This piece clamps a line laser under a gripper's palm, and lets it be aimed and then locked. Datum: the palm's flat underside, its front edge and the centre plane; sizes in mm.

- Laser: barrel 6 × 10.5, lying front to back from 1.2 behind the edge. Its upper half lies in a palm groove 7.4 wide and 3.2 deep.
- Beam: leaves forward through a 4.4 opening, half of it in the palm.
- Palm: 6 thick, with 3.4 screw holes at ±13.5, 7.5 behind the edge. M3 × 10 screws come from above.
- Wires: turn up into an 8 × 6.4 duct centred 13.8 behind the edge.
- Moving links pass 5 below the underside, but near the laser they stay 12 off the centre plane.
- Adjustment: the barrel must swing sideways and roll.
- Load: the laser's 1.5 g, and handling.
- 100 a year, indoors.

The passing links set the thickness: a 4 mm plate leaves them 1 mm. Only near the centre plane may it be deeper, and there a boss 18 mm wide goes down to 8 mm. It holds an M2 insert, and the set screw presses the barrel up into the palm's groove.

The seat matches the palm's, 7.4 mm wide. That gives the loose 6 mm barrel 1.4 mm of side play, or about 8 degrees of swing each way. Pressed up, it has only the 1 mm flat of the groove's roof to move on, over the 9.4 mm in front of the duct, so it can be locked at up to about 6 degrees each way. A window 10 mm wide bares the last 2 mm of the barrel, so tweezers can swing and roll it before the screw is tightened.

The M3 inserts go in from the joint face. The screws pull them against the palm, so tightening can't draw them out; the set screw's push is left to their knurls. The front follows the palm's edge. It is printed in PETG on the joint face, with the boss upward.

CAD program (CadQuery, mm):

```python
"""Laser holder. The palm's underside is at Z = 12 with the palm above it, its front edge at Y = -4, and the centre plane at X = 0."""

from math import radians, tan
import cadquery as cq

M3_INSERT_D = 4.0
M2_INSERT_D = 3.0
SEAM_BREAK = 0.3
FINGER_DEPTH = 36.0
PIN_HEAD_T = 4.0
POCKET_DEPTH = 2.0
LOW_Z = PIN_HEAD_T - POCKET_DEPTH
HIGH_Z = LOW_Z + FINGER_DEPTH
MID_Z = (LOW_Z + HIGH_Z) / 2
BOSS_H = 16.0
PALM_Z = MID_Z - BOSS_H / 2
PALM_FRONT_Y, PALM_FRONT_X, PALM_FRONT_R, PALM_SWEEP = -4.0, 16.5, 20.0, 30.0
DUCT_W, DUCT_L, DUCT_R, DUCT_Y = 8.0, 6.4, 1.0, 9.8  # passes the laser's plug
LASER_D = 6.0
LASER_L = 10.5
LASER_PLAY = 0.4
LASER_SWING, AIM_WINDOW_Y, AIM_WINDOW_L = 1.0, 8.7, 6.4  # tweezers swing and roll the barrel by its tail
APERTURE_D, LASER_LIP = 4.4, 1.2
HOLDER_T, HOLDER_W, HOLDER_SCREW_X, HOLDER_SCREW_Y = 4.0, 50.0, 13.5, 3.5
HOLDER_BACK_Y, HOLDER_R = 15.0, 3.0
SET_BOSS_D = 7.5
SET_BOSS_W = 18.0
SET_BOSS_H = 8.0
SET_SCREW_Y = 1.5
LASER_SEAT_D = LASER_D + LASER_PLAY

HOLDER_SCREWS = [(HOLDER_SCREW_X, HOLDER_SCREW_Y), (-HOLDER_SCREW_X, HOLDER_SCREW_Y)]


def holder_plate():
    side_y = PALM_FRONT_Y + (HOLDER_W / 2 - PALM_FRONT_X) * tan(radians(PALM_SWEEP))
    right = [(PALM_FRONT_X, PALM_FRONT_Y), (HOLDER_W / 2, side_y), (HOLDER_W / 2, HOLDER_BACK_Y)]
    return (
        cq.Workplane("XY", origin=(0, 0, PALM_Z))
        .polyline(right + [(-x, y) for x, y in reversed(right)])
        .close()
        .extrude(-HOLDER_T)
        .edges("|Z").edges("<X or >X").fillet(HOLDER_R)
        .edges("|Z").edges("<Y").fillet(PALM_FRONT_R)
        .faces(">Z").edges().chamfer(SEAM_BREAK)
    )


def laser_room():
    """Aperture, barrel seat and wire way, half in the palm and half in the holder."""
    axis = cq.Plane(origin=(0, PALM_FRONT_Y, PALM_Z), xDir=(1, 0, 0), normal=(0, 1, 0))
    seat = (
        cq.Workplane(axis)
        .workplane(offset=LASER_LIP)
        .slot2D(LASER_SWING + LASER_SEAT_D, LASER_SEAT_D)
        .extrude(LASER_L + LASER_PLAY)
    )
    return (
        cq.Workplane(axis)
        .circle(APERTURE_D / 2)
        .extrude(DUCT_Y - PALM_FRONT_Y + DUCT_L / 2)
        .union(seat)
    )


set_boss = (
    cq.Workplane("XY", origin=(0, SET_SCREW_Y, PALM_Z - HOLDER_T))
    .slot2D(SET_BOSS_W, SET_BOSS_D)
    .extrude(HOLDER_T - SET_BOSS_H)
)
aim_window = (
    cq.Workplane("XY", origin=(0, AIM_WINDOW_Y, PALM_Z))
    .rect(DUCT_W + 2 * LASER_SWING, AIM_WINDOW_L)
    .extrude(-HOLDER_T)
    .edges("|Z").fillet(DUCT_R)
)
set_screw = (
    cq.Workplane("XY", origin=(0, SET_SCREW_Y, PALM_Z))
    .circle(M2_INSERT_D / 2)
    .extrude(-SET_BOSS_H)
)
holder_screws = (
    cq.Workplane("XY", origin=(0, 0, PALM_Z))
    .pushPoints(HOLDER_SCREWS)
    .circle(M3_INSERT_D / 2)
    .extrude(-HOLDER_T)
)

result = (
    holder_plate()
    .union(set_boss)
    .cut(aim_window)
    .cut(set_screw)
    .cut(laser_room())
    .cut(holder_screws)
)
```
